- The job is the last reduction but one in a 48:1 toy gearmotor, and driving the output wheel.
- It spins on a fixed 2 mm pin, at about 400 rpm. Heights are from the housing's seam.
- Driven by a 14-tooth pinion, module 0.5, shifted 0.25, between -4.75 and -0.6; ratio 33:14.
- Drives a 26-tooth wheel, module 0.6, shifted -0.15, between -7.3 and -4.9; ratio 2:1. Both neighbours turn on one axis, 11.75 mm away.
- Above: a gear on the same pin ends at -1.0, and a wheel of 9.4 mm radius on the other axis begins at -0.6.
- Also above: the motor's pinion, 5.8 mm across, points at the pin with its axis at the seam's height. It lies 5.25 to 9.85 mm from the pin's axis, on the side away from the other axis, and reaches down to -2.9.
- Below: the housing's floor is at -7.5. A 3.8 mm boss rises from it to -6.0 and grips the pin, which ends at -7.7.
- Torque up to 0.04 N m when the output stalls. Greased.

The pin's boss takes up the room this gear needs, so the gear is hollowed to run over it. A 4.3 mm recess clears the boss, which can then hold 1.7 mm of the pin. Ended at the gear's foot, it would hold only about 0.4 mm.

The small end has 13 teeth of 0.6 module. At stall they carry 40/3.9 = 10 N, which is why they are coarser than the 0.5 module teeth above. Their roots lie at 3.27 mm radius, leaving 1.1 mm round the recess.

The 33-tooth wheel is 1.5 mm thick and passes 0.25 mm above the output wheel and 0.25 mm below the motor's pinion. A hub carries the thrust up to -1.1, with 0.1 mm of float to the gear above.

It is moulded in acetal, which runs on steel with little grease. The gate sits on a ledge 0.5 mm below the hub's thrust ring, clear of anything that turns. The bore has 0.1 mm of play.

The model, in CadQuery:

```python
"""Second gear."""

from math import acos, cos, hypot, pi, radians, sin, tan
import cadquery as cq


class Gear:
    def __init__(self, teeth, module, shift, addendum, dedendum):
        self.teeth = teeth
        self.module = module
        self.shift = shift
        self.addendum = addendum
        self.dedendum = dedendum


DRAFT = 0.6
LEAD_IN = 0.3
MODULE, LAST_MODULE, PRESSURE, BACKLASH, ROOT_FILLET = 0.5, 0.6, 20, 0.05, 0.35  # the backlash comes off each gear; the fillet is in modules
SECOND_WHEEL = Gear(33, MODULE, -0.25, 1.1, 1.2)
SECOND_PINION = Gear(13, LAST_MODULE, 0.25, 1, 1.3)
PIN_D = 2
COVER_PIN_BOSS = 3.8
BOSS_PLAY = 0.5
RUN = 0.1
FLOAT = 0.1
HUB_D, THRUST_D, GATE_SINK = 6.2, 4.6, 0.5  # a hub's thrust ring stands above the ledge that is gated, so that the stub touches nothing
CROWN_FOOT = -1
OUTPUT_FACE = (-7.3, -4.9)
SECOND_TOP, SECOND_FACE, SECOND_SEAT, SECOND_FOOT = CROWN_FOOT - FLOAT, (-4.65, -3.15), -5.9, OUTPUT_FACE[0]


def polar(radius, angle):
    return radius * cos(angle), radius * sin(angle)


def turned(*points):
    """A solid of revolution about z, from its (r, z) corners."""
    return cq.Workplane("XZ").polyline(points).close().revolve(360, (0, 0), (0, 1))


def boss(d, root, tip):
    """A drafted round boss, d across at its tip."""
    return turned((0, root), (d / 2 + abs(tip - root) * tan(radians(DRAFT)), root), (d / 2, tip), (0, tip))


def bore(d, mouth, floor, lead=LEAD_IN):
    """What a core pin takes away: a hole with a lead-in at its mouth."""
    way = 1 if floor > mouth else -1
    return turned((0, mouth), (d / 2 + lead, mouth), (d / 2, mouth + way * lead), (d / 2, floor), (0, floor))


def radius_at(gear, height):
    """The radius that lies so many modules outside the gear's shifted pitch circle."""
    return gear.module * (gear.teeth / 2 + gear.shift + height)


def base_radius(gear):
    return gear.module * gear.teeth / 2 * cos(radians(PRESSURE))


def half_tooth(gear, radius):
    """Half the angle that an involute tooth fills at that radius."""
    angle, roll = radians(PRESSURE), acos(min(1, base_radius(gear) / radius))
    thickness = gear.module * (pi / 2 + 2 * gear.shift * tan(angle)) - BACKLASH
    return thickness / (gear.module * gear.teeth) + tan(angle) - angle - tan(roll) + roll


def gear_outline(gear):
    """A spur gear's section, with a tooth on +x."""
    root, tip = radius_at(gear, -gear.dedendum), radius_at(gear, gear.addendum)
    start = base_radius(gear)  # the flank runs on radially inside the base circle
    half_way = (start + tip) / 2
    foot, waist, land = (half_tooth(gear, r) for r in (start, half_way, tip))
    outline = cq.Workplane("XY").moveTo(*polar(root, -foot))
    for k in range(gear.teeth):
        middle = k * 2 * pi / gear.teeth
        if k:
            outline = outline.lineTo(*polar(root, middle - foot))
        outline = (
            outline.lineTo(*polar(start, middle - foot))
            .threePointArc(polar(half_way, middle - waist), polar(tip, middle - land))
            .lineTo(*polar(tip, middle + land))
            .threePointArc(polar(half_way, middle + waist), polar(start, middle + foot))
            .lineTo(*polar(root, middle + foot))
        )
    return outline.close()


def spur(gear, low, high):
    """A spur gear with rounded roots."""
    root = radius_at(gear, -gear.dedendum)
    return (
        gear_outline(gear)
        .extrude(high - low)
        .edges("|Z")
        .filter(lambda e: hypot(e.Center().x, e.Center().y) < root + 0.01)
        .fillet(ROOT_FILLET * gear.module)
        .translate((0, 0, low))
    )


def gear_hub(web, top):
    """A hub that stands on a gear's web, with its ledge and thrust ring."""
    return boss(HUB_D, web, top - GATE_SINK).union(boss(THRUST_D, top - GATE_SINK, top))


result = (
    spur(SECOND_WHEEL, *SECOND_FACE)
    .union(gear_hub(SECOND_FACE[1], SECOND_TOP))
    .union(spur(SECOND_PINION, SECOND_FOOT, SECOND_FACE[0]))
    .cut(bore(PIN_D + RUN, SECOND_TOP, SECOND_FOOT, LEAD_IN / 2))
    .cut(boss(COVER_PIN_BOSS + BOSS_PLAY, SECOND_FOOT, SECOND_SEAT))
)
```
